This part closes the open end of an actuator's tube, where an 18 mm anodised rod slides in and out by 50 mm. It guides the rod and keeps rain out. Heights count from the tube's end face, x and y from the rod's axis.

- Tube outline: 13 mm radius, tapering toward +x to a flat end at x = 19.5; 26 x 32.5 mm overall.
- Tube inside: 11.6 mm radius. Two keys, 5 mm wide, at 135° and 225°, reach in to 9.5 mm from the axis. A circuit strip and two M2.5 threads, at (13, ±5.6) and 10 mm deep, fill the +x side.
- A foam ring, 1 mm wide and 1.2 mm thick, lies along the tube's edge and should work at 0.8 mm.
- Rod seal: O-ring 18 x 1.5.
- The underside of the rod's pin comes down to 14 mm.
- The load stays on the rod's axis.
- IP54, -20 to 60 °C, no servicing; 50,000 a year.

The rod needs a bearing and a seal at the same place, so I make the cap itself the bearing. Acetal slides well on anodised aluminium, and moulding forms the outline, spigot and screw holes together. The 18.2 mm bore and the seal's groove are turned afterwards: the groove is an undercut, and the bore should be free of draft.

- **Seal:** the groove is 20.4 mm across, which leaves 1.2 mm for the 1.5 mm cord, a squeeze of 20%.
- **Foam:** a land 0.8 mm high, 1.1 mm inside the edge, stops the cap on the tube. The foam is squeezed by 0.4 / 1.2 = 33%.
- **Spigot:** it enters the tube by 3 mm with 0.1 mm of play and so centres the bore. It is notched for the keys and left away on the +x side, where strip and threads are.
- **Screws:** their heads sink into 3 mm counterbores and bear on the acetal, which seals them.
- **Pockets:** three hollows from below keep the walls even round the screws.

The top is at 10.5 mm, 3.5 mm below the pin.

The model, in build123d:

```python
"""Front cap. Guides and seals the rod; z = 0 lies on its gasket. The screw heads seal on the acetal."""

from math import cos, radians, sin, tan
from build123d import *

DRAFT = 1
MOULD_DRAFT = 0.6
STOCK = 0.3
GASKET_GAP = 0.8
LAND = 1.1
BOX_END = 19.5
EAR_ANGLES = (225, 135)
TUBE_R = 13
TUBE_TAPER = 21
TUBE_CORNER = 3
TUBE_WALL = 1.4
CAP_H = 9.7
PORTS = [(13, 5.6), (13, -5.6)]
KEY_W, KEY_R, SPIGOT_H, CAP_SEAT, CAP_POCKET = 5, 9.5, 3.8, 6.7, (14.6, 0)
GUIDE_D = 18.2
GLAND_D = 20.4
GLAND_W = 2
GLAND_Z = 7.5
LOW = (Align.CENTER, Align.CENTER, Align.MIN)
CUT = Mode.SUBTRACT
O = [(0, 0)]


def polar(r, angle):
    return r * cos(radians(angle)), r * sin(radians(angle))


def rounds(places, d, z0, z1, draft=0, mode=Mode.ADD):
    """Bosses or holes along z: d across at z0, narrowing toward z1 by the draft."""
    r = [d / 2, d / 2 - abs(z1 - z0) * tan(radians(draft))][:: 1 if z1 > z0 else -1]
    with Locations(*[(x, y, min(z0, z1)) for x, y in places]):
        if draft:
            Cone(*r, abs(z1 - z0), align=LOW, mode=mode)
        else:
            Cylinder(d / 2, abs(z1 - z0), align=LOW, mode=mode)


def tube_outline(inset=0):
    """Round about the rod, drawn out toward +x for the circuit strip and the screws."""
    r, end = TUBE_R - inset, BOX_END - inset
    x, y = polar(r, 90 - TUBE_TAPER)
    tip = y - (end - x) * tan(radians(TUBE_TAPER))
    with BuildSketch() as outline:
        with BuildLine():
            Polyline((x, -y), (end, -tip), (end, tip), (x, y))
            ThreePointArc((x, y), (-r, 0), (x, -y))
        make_face()
        fillet(outline.vertices().group_by(Axis.X)[-1], TUBE_CORNER - 1.5 * inset)
    return outline.sketch


machined = True

with BuildPart() as cap:
    extrude(tube_outline(), CAP_H, taper=MOULD_DRAFT)
    fillet(cap.edges().group_by(Axis.Z)[-1], 0.3)
    extrude(tube_outline(LAND), -GASKET_GAP)
    with BuildSketch(Plane.XY.offset(-SPIGOT_H)):
        Circle(TUBE_R - TUBE_WALL - 0.1)
        with Locations(*[Rot(0, 0, a) * Pos(KEY_R, 0) for a in EAR_ANGLES], (9, 0)):
            Rectangle(8, KEY_W + 0.6, mode=CUT)
        with Locations((10, 0)):
            Rectangle(10, 30, mode=CUT)
    extrude(amount=SPIGOT_H)
    rounds([CAP_POCKET], 6, -GASKET_GAP, CAP_H - 2.2, DRAFT, CUT)
    rounds([(9.3, 7.3), (9.3, -7.3)], 2.4, -GASKET_GAP, CAP_SEAT - 1.2, DRAFT, CUT)  # keeps the walls even
    rounds(PORTS, 2.8, -GASKET_GAP, CAP_SEAT, MOULD_DRAFT, CUT)
    rounds(PORTS, 4.7, CAP_SEAT, CAP_H, mode=CUT)
    if machined:
        rounds(O, GUIDE_D, -SPIGOT_H, CAP_H, mode=CUT)
        rounds(O, GLAND_D, GLAND_Z - GLAND_W / 2, GLAND_Z + GLAND_W / 2, mode=CUT)
    else:
        rounds(O, GUIDE_D - STOCK, -SPIGOT_H, CAP_H, MOULD_DRAFT, CUT)

result = cap.part
```
